Design the arm that holds one end of a bumper bar ahead of a small rover's frame. The datum is the lower of two M5 frame screws; x points away from the frame and y points up.

1. It lies flat on the frame's side, on M5 screws at (0, 0) and (0, 40). The frame's own holes continue at 20 mm pitch.
2. A 10 mm bumper pin passes through it at (50, 0), square to its face. The bar on that pin is 15 mm in diameter.
3. A knock pushes the pin toward the frame with up to 270 N.
4. A round flange on the frame begins at x = -18. A tyre runs 13 mm outboard of the frame's side.
5. It meets gravel and damp, and people handle it.
6. Arms are needed at both ends and on both sides, 80 a year.

The push runs along the line from the pin to the lower screw, so the arm is mostly in compression and can be flat sheet. I use 2 mm stainless 304, laser cut, tumbled to take the edges off, and polished. The pin's bearing pressure is 270 / (10 x 2) = 13.5 MPa.

The upper screw stops the arm from turning. From 11 mm beyond it the top edge falls at 45 degrees to the tip, which leaves a deep root and little metal at the end. The tip is rounded to 7.5 mm about the pin, so it matches the bar and no corner stands proud of it. The pin hole is 10.2 mm, with 2.4 mm of metal around it.

A third 5.3 mm hole between the two screws keeps the frame's 20 mm pitch. A flat arm can be turned over, so one shape fits all four corners.

CAD program (CadQuery, mm):

```python
"""Bumper arm. Origin at the lower screw; x points to the bar, and the upper edge falls to it at 45 degrees."""

import math
import cadquery as cq

GRID = 20
COLUMNS = 13
PLATE_L = COLUMNS * GRID
PLATE_T = 2
PLATE_R = 2
GRID_HOLE = 5.3
END_X = (PLATE_L - GRID) / 2
BAR_X = 170
BAR_D = 15
PIN_D = 10
PIN_PLAY = 0.2
ARM_BACK, ARM_H = 8, 2.5 * GRID

reach, r = BAR_X - END_X, BAR_D / 2
slope = reach + r * math.sqrt(2)
arm = (
    cq.Workplane("XY")
    .polyline([(-ARM_BACK, -r), (slope + r, -r), (slope - ARM_H, ARM_H), (-ARM_BACK, ARM_H)])
    .close()
    .extrude(PLATE_T / 2, both=True)
    .edges("|Z and (not >X)")
    .fillet(PLATE_R)
    .edges("|Z and >X")
    .fillet(r)
    .faces(">Z")
    .workplane(origin=(0, 0, 0))
    .pushPoints([(0, j * GRID) for j in range(3)])
    .hole(GRID_HOLE)
    .faces(">Z")
    .workplane(origin=(reach, 0, 0))
    .hole(PIN_D + PIN_PLAY)
)

result = arm
```
